A robot's track belt is tightened by moving its rear wheel axle. This part carries the axle in the forked tail of the track frame.

Datum: axle centre in its normal position, x forward, z along the axle. The fork is 28 mm thick in z, with parallel flanks 24.2 mm apart. Its slot ends in front at x = 58, with corners of 5.2 mm radius. A stop plate closes it at x = -24. The axle must be able to move 10 mm back and 9 forward. An M8 adjusting screw comes from the front along x. Its thread begins behind a collar whose rear face is at x = 54, and reaches 27 mm from there.

The axle has an 18.03 mm seat, pressed in, and a wheel hub turns 18 mm out on each side. The belt pulls forward with up to 440 N, and the ground can push up with 380 N. Mud gets in. Make 120 a year.

The travel fixes the length. The rear end lies at x = -14, which meets the stop plate after 10 mm. The front end lies at x = 45, which meets the screw's collar after 9 mm. The front edges between the lips, 12 mm above and below the axle's centre, have a 1.5 mm chamfer. Square edges would touch the corner radii of the fork's slot after 8.8 mm, or after 7.8 mm if the block lies against one flank. The 59 mm between the block's two ends, of which 57.5 mm bear on the fork's flanks, are a long guide against tilting.

I mill it from 6061, with outline, both slots and the axle's seat in one set-up, so the axle stands square to the guides. The block is 32 high and 34 wide. A slot 28.3 mm wide along top and bottom straddles the fork, so the lips keep the part from moving sideways. The slot floors are 24 mm apart, with 0.1 mm of play on each side.

The block ends 17 mm out, 1 mm clear of the hubs. The M8 thread is 29 mm deep, which takes the screw's full 27 mm when the belt is slack. About 3 mm of metal remains between the drilled hole and the axle's bore.

The part in build123d (millimetres):

```python
"""Slider."""

from functools import cache
from build123d import *

IDLER_SEAT = 18
FRAME_HALF = 14
SLIDER_FRONT, SLIDER_REAR, SLIDER_LIP = 45, 14, (16, 17)
SLOT_HALF = 12.1
THREAD_PITCH = {3: 0.5, 4: 0.7, 5: 0.8, 6: 1, 8: 1.25}
DOWN = (Align.CENTER, Align.CENTER, Align.MAX)
SIDES = (-1, 1)


def half_section(outside, inside=()):
    """The section of a round piece about Z: its outside and its bore as (diameter, z), both with z rising."""
    inside = inside or [(0, outside[0][1]), (0, outside[-1][1])]
    with BuildSketch(Plane.XZ) as sketch:
        with BuildLine():
            Polyline([(d / 2, z) for d, z in [*outside, *inside[::-1]]], close=True)
        make_face()
    return sketch.sketch


def drilled_depth(d, thread):
    return thread + 1.6 * THREAD_PITCH[d]


@cache
def tapped(d, thread, flat=False):
    """A blind tapped hole down from z = 0, with its core hole and the drill's point."""
    core, end = d - THREAD_PITCH[d], -drilled_depth(d, thread)
    point = [] if flat else [(0.01, end - 0.3 * core)]
    with BuildPart() as cutter:
        revolve(half_section([*point, (core, end), (core, -thread), (d, -thread), (d, 0)]), Axis.Z)
    return cutter.part


@cache
def pin(d, length):
    """A plain hole down from z = 0."""
    with BuildPart() as cutter:
        Cylinder(d / 2, length, align=DOWN)
    return cutter.part


def cut_at(places, cutter):
    """Cuts the piece that is being built at each of the places."""
    with Locations(*places):
        add(cutter, mode=Mode.SUBTRACT)


def facing(origin, z_dir, x_dir):
    return Plane(origin=origin, x_dir=x_dir, z_dir=z_dir).location


SLIDER_THREAD, SLIDER_SLOT = 29, (SLOT_HALF - 0.1, FRAME_HALF + 0.15)  # a slot's floor and flank
SLIDER_CHAMFER = 1.5  # at the front of each slot's floor, to clear the corner radii of the fork's slot


@cache
def make_slider():
    """Carries the idler's axle; X points forward, and its lips embrace the frame's fork."""
    lip_y, lip_z = SLIDER_LIP
    with BuildPart() as slider:
        with BuildSketch(Plane.YZ.offset(-SLIDER_REAR)):
            Rectangle(2 * lip_y, 2 * lip_z)
            with Locations([(side * (SLIDER_SLOT[0] + 5), 0) for side in SIDES]):
                Rectangle(10, 2 * SLIDER_SLOT[1], mode=Mode.SUBTRACT)
        extrude(amount=SLIDER_FRONT + SLIDER_REAR)
        with BuildSketch():  # the chamfers, cut from 1 mm outside the block
            for side in SIDES:
                Polygon((SLIDER_FRONT - SLIDER_CHAMFER - 1, side * (SLIDER_SLOT[0] + 1)), (SLIDER_FRONT + 1, side * (SLIDER_SLOT[0] - SLIDER_CHAMFER - 1)),
                        (SLIDER_FRONT + 1, side * (SLIDER_SLOT[0] + 1)), align=None)
        extrude(amount=SLIDER_SLOT[1], both=True, mode=Mode.SUBTRACT)
        cut_at([Pos(0, 0, lip_z)], pin(IDLER_SEAT, 2 * lip_z))
        cut_at([facing((SLIDER_FRONT, 0, 0), (1, 0, 0), (0, 1, 0))], tapped(8, SLIDER_THREAD))
    return slider.part


result = make_slider()
```
